This bracket joins the rocking spine of a worn frame to its hip belt. Coordinates: x from the centre, y rearward, z up.

- Belt plate: its rear face is at y −1. Four M5 screws come through it at x ±9, z 26 and 71.
- Spine: a boss 27 wide over its bushes turns on a 10 × 40 shoulder screw at y 21, z 100. Upright, the boss reaches from y 8.6 to 34, and from z 88 up. Its tail, 25 wide, hangs to z 37 between y 15 and 29, rests forward when upright and swings back 10° on to a 2 mm rubber pad at z 45.
- Return spring: an M6 shoulder screw at z 65, its shoulder seated at y 15. Round it an 18 mm coil runs back from the tail to a 21 mm cup, which ends at y 65.
- Band rollers: an 8 mm axle at y 58, z 16.5. A 43 mm roller on each side starts at x 10.5.
- Roller guard: one M4 screw at y 75, z 16.5.
- Loads: at the pivot, in turn, 660 N down, 360 N rearward and 44 N m sideways; 255 N up and forward on each roller.
- 500 a year; sand and sweat.

Pivot, stop, spring and axle must all keep their places relative to each other, so I mill them in one aluminium block. Most of the form is a side profile, cut in one set-up.

Two ears, 6.3 mm thick and 27.2 apart, hold the pivot. Sideways, 44 N m becomes about 1.3 kN up on one ear and down on the other, only 21 MPa on the screw's bearing. A 6 mm web in front ties the ears together.

Below them a post 16 mm thick gives the tail its upright rest and the spring's screw its seat. Behind the tail rises a stop, its face sloped 10° so that the tail meets the pad squarely.

The arm narrows to 20 mm between the rollers and reaches back to y 75, where the guard screws on. The profile's inside corners have radii of 6.5 mm or more, to suit long cutters. Anodising protects it from sweat.

CAD program (CadQuery, mm):

```python
"""Belt bracket. A post on the belt plate, with two ears for the pivot, and an arm with the stop and the rollers' axle."""

from math import cos, radians, sin
import cadquery as cq

FLEX, PIVOT_Y, PIVOT_Z, PIVOT_D, PIVOT_L = 10, 21, 100, 10, 40  # ISO 7379 shoulder screw
BUSH_WALL = 1
PIVOT_PLAY = 0.2
BOSS_W = 25
TAIL_FRONT = 15
TAIL_BACK = 29
SPRING_LEVER = 35
FOOT_W, FOOT_FRONT, FOOT_BOTTOM, FOOT_FLOOR, STOP_TOP, STOP_T = 30, -1, 19, 30, 52, 7  # the belt bracket
STOP_PAD_T = 2
ROLLER_ARM_W, ROLLER_ARM_FROM = 20, 23  # the bracket narrows between the rollers
EAR_R, EAR_FOOT, POST_TOP, WEB_BACK, WEB_TOP, ARM_H = 12, 56, 78, 5, 90, 17  # a web joins its two ears
FOOT_HOLES, FOOT_HOLE_DEPTH = [(x, z) for x in (-9, 9) for z in (26, 71)], 20
AXLE_Y = 58
AXLE_Z = 16.5
AXLE_HOLE = 8.1
ROLLER_D = 22
GUARD_GAP = 6
GUARD_HOLE_DEPTH = 9
CORNER_R, DEEP_R = 4.5, 6.5  # of milled inside corners


def outline(corners):
    points = [corner[:2] for corner in corners]
    sketch = cq.Sketch().polygon(points + points[:1])
    for x, y, radius in corners:
        if radius:
            sketch = sketch.reset().vertices(cq.NearestToPointSelector((x, y, 0))).fillet(radius)
    return sketch.reset()


EAR_GAP, EAR_W = BOSS_W + 2 * BUSH_WALL + PIVOT_PLAY, PIVOT_L - PIVOT_PLAY
SPRING_Z = PIVOT_Z - SPRING_LEVER
GUARD_Y = AXLE_Y + ROLLER_D / 2 + GUARD_GAP


def stop_face(z):
    """Where the bracket's stop lies at that height: its pad meets the rear of the tail at full lean."""
    return PIVOT_Y + (TAIL_BACK + STOP_PAD_T - PIVOT_Y + (PIVOT_Z - z) * sin(radians(FLEX))) / cos(radians(FLEX))


ARM_LOW, ARM_HIGH = AXLE_Z - ARM_H / 2, AXLE_Z + ARM_H / 2
BRACKET = [(FOOT_FRONT, FOOT_BOTTOM, 2), (AXLE_Y - 22, FOOT_BOTTOM, 10), (AXLE_Y - 6, ARM_LOW, 8), (GUARD_Y, ARM_LOW, 2), (GUARD_Y, ARM_HIGH, 2), (AXLE_Y - 2, ARM_HIGH, DEEP_R),
           (stop_face(STOP_TOP) + STOP_T, STOP_TOP, 3), (stop_face(STOP_TOP), STOP_TOP, 1), (stop_face(FOOT_FLOOR), FOOT_FLOOR, DEEP_R), (TAIL_FRONT, FOOT_FLOOR, DEEP_R),
           (TAIL_FRONT, EAR_FOOT + 6, DEEP_R), (PIVOT_Y + EAR_R, PIVOT_Z - EAR_R, EAR_R), (PIVOT_Y + EAR_R, PIVOT_Z + EAR_R, EAR_R - 1),
           (PIVOT_Y - EAR_R / 2, PIVOT_Z + EAR_R, EAR_R - 1), (FOOT_FRONT, WEB_TOP, 4)]


def upright(y):
    """A workplane at that y: x across, y up, z forward."""
    return cq.Workplane("XZ", origin=(0, y, 0))


def flanks(y, width):
    """What to mill off both sides, from that y rearward, to leave the width below the ears."""
    x = (width / 2 + EAR_W) / 2
    return (
        upright(y)
        .pushPoints([(-x, 0), (x, 0)])
        .rect(EAR_W - width / 2, EAR_FOOT, centered=(True, False))
        .extrude(-2 * GUARD_Y)
    )


tail_room = (
    upright(TAIL_FRONT)
    .moveTo(0, EAR_FOOT)
    .rect(EAR_GAP, PIVOT_Z + 2 * EAR_R - EAR_FOOT, centered=(True, False))
    .extrude(-GUARD_Y)
)
ear_room = (
    upright(WEB_BACK)
    .moveTo(0, POST_TOP)
    .rect(EAR_GAP, PIVOT_Z + 2 * EAR_R - POST_TOP, centered=(True, False))
    .extrude(-GUARD_Y)
    .edges("|Y")
    .fillet(CORNER_R)
)

bracket = (
    cq.Workplane("YZ")
    .placeSketch(outline(BRACKET))
    .extrude(EAR_W / 2, both=True)
    .cut(flanks(FOOT_FRONT - 1, FOOT_W))
    .cut(flanks(ROLLER_ARM_FROM, ROLLER_ARM_W))
    .cut(tail_room)
    .cut(ear_room)
    .cut(cq.Workplane("YZ").moveTo(PIVOT_Y, PIVOT_Z).circle(PIVOT_D / 2).extrude(EAR_W, both=True))
    .cut(cq.Workplane("YZ").moveTo(AXLE_Y, AXLE_Z).circle(AXLE_HOLE / 2).extrude(EAR_W, both=True))
    .cut(upright(0).moveTo(0, SPRING_Z).circle(6 / 2).extrude(GUARD_Y, both=True))
    .cut(upright(FOOT_FRONT).pushPoints(FOOT_HOLES).circle(5 / 2).extrude(-FOOT_HOLE_DEPTH))
    .cut(upright(GUARD_Y).moveTo(0, AXLE_Z).circle(4 / 2).extrude(GUARD_HOLE_DEPTH))
)

result = bracket
```
